Crews hang light tools on the front of an ROV, and this fitting is what the tools hold on to. It stands out from a painted aluminium flap 2 mm thick, in a 6.6 mm hole, and an M6 lock nut 7 mm high holds it from behind. A tool has a sleeve of 12.5 mm bore that slides over the fitting and a spring clip 1.5 mm thick that must catch it 6 to 8 mm from the flap. The load is 5 N across the fitting. It lives in fresh and salt water and gets knocked. With two on each vehicle we need 1,200 a year, and the fitter must be able to keep it from turning while he tightens the nut.

A round piece that lives in salt water and is rubbed by clips is best turned from 316 stainless steel, since any coating would wear off.

The head is 12 mm across and 15 mm long, so the tool's sleeve slides on with 0.5 mm of play. A groove 2 mm wide and 10 mm at its root, 6 mm from the flap, takes the clip.

The M6 stem is 10 mm long: 2 mm for the flap, 7 mm for the nut and 1 mm over. The thread runs out in a 4.6 mm neck of 1.5 mm length. The neck lies inside the flap's thickness, so the head seats flat. A slot across the front, 1.5 mm wide and 1.4 mm deep, is meant for a screwdriver that holds the fitting while the nut is tightened. The front is solid, so the slot runs through metal right across the head. The usual blade for this width, 1.2 mm thick and 8 mm wide, bears over its full width: the lock nut's drag, up to 3 N m, presses each half of it with 3,000 / 4 = 750 N on 4 x 1.4 mm. That is 134 MPa, and the steel yields at 205, so the fitter can hold the fitting. A blind bore in the front, 7 mm across, would serve no need and cut away the middle of the slot: the blade would catch only 0.5 mm of metal at each end and slip out under the nut's drag.

The part in FreeCAD (millimetres):

```python
"""Tool fitting. z runs forward from the flap's front face."""

import FreeCAD as App
import Part
from FreeCAD import Vector

FITTING_D = 12
FITTING_L = 15
SLOT_W, SLOT_DEPTH = 1.5, 1.4  # for a screwdriver


def half_section(*corners):
    """Half the section of a turned piece, through corners (diameter, z) or (diameter, z, chamfer)."""
    spots, points = [Vector(c[0] / 2, 0, c[1]) for c in corners], []
    for k, (corner, spot) in enumerate(zip(corners, spots)):
        beside = (spots[k - 1], spots[(k + 1) % len(spots)])
        points += [spot + (b - spot).normalize() * corner[2] for b in beside] if len(corner) > 2 else [spot]
    return Part.Face(Part.makePolygon(points + points[:1]))


fitting = half_section((0, -10), (6, -10, 0.6), (6, -1.5), (4.6, -1.5), (4.6, 0), (FITTING_D, 0, 0.5), (FITTING_D, 6), (10, 6), (10, 8),
                       (FITTING_D, 8), (FITTING_D, FITTING_L, 0.8), (0, FITTING_L)).revolve(Vector(0, 0, 0), Vector(0, 0, 1), 360)
# the slot runs out past both sides and the top
slot = Part.makeBox(FITTING_D + 2, SLOT_W, SLOT_DEPTH + 1,
                    Vector(-FITTING_D / 2 - 1, -SLOT_W / 2, FITTING_L - SLOT_DEPTH))
fitting = fitting.cut(slot)

result = fitting
Part.show(result)
```
